Behind the pins of a 32 A plug a shell must hold liquid resin until it sets round the crimps and the cord, and then pass a 100 N pull from the hand to the plug's nylon front body; 20,000 are needed a year. Heights run from the front body's floor: a flat seat at 3 mm lies inside a rim 56 mm in bore that ends at 7 mm, pins and crimps stand up to 18 mm high within 20 mm of the axis, and the 11 mm cord comes in on the axis with its sheath ending at 40 mm. A soft grip is moulded over the shell under pressure, with an outside 62 mm across at the rim that narrows to 21 mm at a height of 52 mm, and it must neither slip off nor turn.

I mould the shell in PA6-GF30, which welds to a front body of nylon. Its skirt, 55.7 mm across, stands 4 mm deep in the rim and is welded there by ultrasound. Flat on flat, the weld would be patchy, and could leak resin or give way under the pull. So the skirt's 1.85 mm wide end has a pointed ridge all round, 1 mm wide at its root and standing 0.5 mm below the 3 mm level. It melts first, and lets the skirt sink to its seat. Over the 169 mm² of the ridge's root alone, 100 N is 0.6 MPa, which is little for nylon.

The wall is 2 mm and follows the grip's dome 3 mm inside it, so the soft skin comes out even. The wall alone needn't bear the moulding pressure, because the resin behind it has set by then.

A bead 2.5 mm high and 58.6 mm across stands 4 mm above the rim. The grip flows round it and can't slip off, and four flats, 56.4 mm apart, stop it turning. The tool parts under the bead.

The 14 mm mouth leaves 1.5 mm round the cord for pouring. Its edge is at 49.6 mm, so the resin holds 9.6 mm of sheath: 100 N over 332 mm² is 0.3 MPa.

The part in FreeCAD (millimetres):

```python
"""Plug cap. Holds the potting, and passes the hand's pull to the shroud."""

import math

import FreeCAD as App
import Part
from FreeCAD import Vector

RIM_HIGH = 7
PLUG_FLOOR = 3
DOME_D, DOME_R, SKIN, CAP_WALL = 62, 60, 3, 2
CAP_MOUTH = 14
BEAD_Z, BEAD_D, BEAD_FLATS, BEAD_HIGH = 11, 58.6, 56.4, 2.5  # keys the grip to the cap
RIDGE, RIDGE_HIGH = 1, 0.5  # melts first in the ultrasonic weld
WAIST_Z = 52


def dome(inset, bottom):
    """The plug's dome, so far under its skin."""
    top = WAIST_Z - inset * 0.8

    def side(z):
        return Vector(DOME_D / 2 - DOME_R + math.sqrt((DOME_R - inset) ** 2 - (z - RIM_HIGH) ** 2), 0, z)

    arc = Part.Arc(side(bottom), side((bottom + top) / 2), side(top)).toShape()
    rest = Part.makePolygon([side(top), Vector(0, 0, top), Vector(0, 0, bottom), side(bottom)])
    profile = Part.Face(Part.Wire([arc] + rest.Edges))
    return profile.revolve(Vector(0, 0, 0), Vector(0, 0, 1), 360)


def potted_cap():
    """The cap full of resin: a skirt that stands in the shroud's rim, a bead with four flats against pull and twist, and the dome."""
    seat = DOME_D / 2 - SKIN
    ridge = seat - (CAP_WALL + 0.15) / 2  # the middle of the skirt's end
    points = [
        (0, PLUG_FLOOR), (ridge - RIDGE / 2, PLUG_FLOOR), (ridge, PLUG_FLOOR - RIDGE_HIGH), (ridge + RIDGE / 2, PLUG_FLOOR),
        (seat - 0.15, PLUG_FLOOR), (seat, BEAD_Z), (0, BEAD_Z), (0, PLUG_FLOOR),
    ]
    profile = Part.Face(Part.makePolygon([Vector(x, 0, z) for x, z in points]))
    skirt = profile.revolve(Vector(0, 0, 0), Vector(0, 0, 1), 360)

    draft = BEAD_HIGH * math.tan(math.radians(2))
    low = BEAD_FLATS / 2
    high = low - draft
    # the wedge narrows along Y, so it is turned upright
    flats = Part.makeWedge(
        -low, BEAD_Z, -low, -high, -high,
        low, BEAD_Z + BEAD_HIGH, low, high, high,
    )
    flats.rotate(Vector(0, 0, 0), Vector(1, 0, 0), 90)
    bead = Part.makeCone(BEAD_D / 2, BEAD_D / 2 - draft, BEAD_HIGH, Vector(0, 0, BEAD_Z)).common(flats)
    return dome(SKIN, BEAD_Z).fuse(skirt).fuse(bead)


def cap_room():
    floor = Part.makeCylinder(DOME_D / 2 - SKIN - CAP_WALL, RIM_HIGH - PLUG_FLOOR, Vector(0, 0, PLUG_FLOOR))
    mouth = Part.makeCylinder(CAP_MOUTH / 2, WAIST_Z - SKIN * 0.8 - RIM_HIGH, Vector(0, 0, RIM_HIGH))
    return dome(SKIN + CAP_WALL, RIM_HIGH).fuse(floor).fuse(mouth)


result = potted_cap().cut(cap_room()).removeSplitter()
Part.show(result)
```
